Inside a robot's elbow a small servomotor drives the forearm's roll gear by belt. It needs a carrier that also sets the belt's tension.

Seen along the shaft's line, from the motor's axis, x points left and y up:

- Motor: 38 mm square, 0.6 kg, pilot Ø30, four M3 threads on a 45 mm circle at 45°. Its shaft points forward.
- Gear axis: (−7.6, 43.0). The belt pulls toward it with up to 64 N, 9 mm in front of the motor's flange.
- Two Ø8 posts, tapped M4, end in front of the flange at (24, 6) and (22, 48). Their length will be matched to the part.
- The motor must shift by 1 mm each way along the line to the gear.
- With the arm assembled, a fitter can reach in only from behind, past the motor's body, with a straight key.

Quantity: 1,500 a year.

Access decides this part. The screws have to face backward and lie outside the motor's outline, or the belt can't be tensioned in the assembled arm. With the post at x = 24, an M4 button head, 7.6 mm across, clears the motor's side by 1.2 mm. The other post lies well above the motor. A straight key reaches both.

Since flange and post ends are parallel, a flat plate between them is enough. I laser-cut it from 3 mm steel and zinc-plate it. The body is 41 mm square, with a Ø30.3 hole for the pilot and four 3.4 mm holes for the motor's screws.

Two ears, 12 mm wide, run to the posts, a short one sideways and a long one slanting upward. Their slots lie parallel to the line between motor and gear, not square to the plate, and give 2 mm of travel. So the motor moves straight along the belt. Two screws are enough for a pull of 64 N.

The model, in FreeCAD:

```python
"""J4 motor plate."""

import math
import FreeCAD as App
import Part
from FreeCAD import Vector

CLEAR = {2: 2.4, 3: 3.4, 4: 4.5, 5: 5.5, 6: 6.6}
THICK_SHEET = 3.04

# The AC servomotor
frame = 38
pilot = 30
bolt_circle, bolt_count, bolt_d, bolt_start = 45, 4, 3, 45

# The motor plate, about its motor's axis
J4_BELT_ANGLE = 280  # the angle at which it slides to tension the belt
thickness = THICK_SHEET
screw = 4
ears = [(24, 6), (22, 48)]  # a key reaches both screws through the elbow's rear window
PLATE_RIM, SLOT_TRAVEL = 1.5, 2


def polar(radius, angle):
    return radius * math.cos(math.radians(angle)), radius * math.sin(math.radians(angle))


def circle(diameter, count, start):
    return [Vector(*polar(diameter / 2, start + 360 * k / count), 0) for k in range(count)]


def slot(a, b, width):
    """A solid slot as thick as the plate, its end arcs centred on a and b."""
    along = (b - a).normalize() * (width / 2)
    across = Vector(-along.y, along.x, 0)
    wire = Part.Wire([
        Part.LineSegment(a - across, b - across).toShape(),
        Part.Arc(b - across, b + along, b + across).toShape(),
        Part.LineSegment(b + across, a + across).toShape(),
        Part.Arc(a + across, a - along, a - across).toShape(),
    ])
    return Part.Face(wire).extrude(Vector(0, 0, thickness))


ear = 2 * screw + 4
side = frame + 2 * PLATE_RIM

body = Part.makeBox(side, side, thickness, Vector(-side / 2, -side / 2, 0))
upright = [e for e in body.Edges if e.BoundBox.ZLength > thickness / 2]
body = body.makeFillet(side / 7, upright)

lugs = []
for x, y in ears:
    root = [max(min(c, side / 2 - ear), ear - side / 2) for c in (x, y)]
    lugs.append(slot(Vector(root[0], root[1], 0), Vector(x, y, 0), ear))
body = body.multiFuse(lugs).removeSplitter()

travel = Vector(*polar(SLOT_TRAVEL / 2, J4_BELT_ANGLE), 0)
holes = [slot(Vector(x, y, 0) - travel, Vector(x, y, 0) + travel, CLEAR[screw]) for x, y in ears]
holes.append(Part.makeCylinder(pilot / 2 + 0.15, thickness))
for at in circle(bolt_circle, bolt_count, bolt_start):
    holes.append(Part.makeCylinder(CLEAR[bolt_d] / 2, thickness, at))

result = body.cut(holes)
Part.show(result)
```
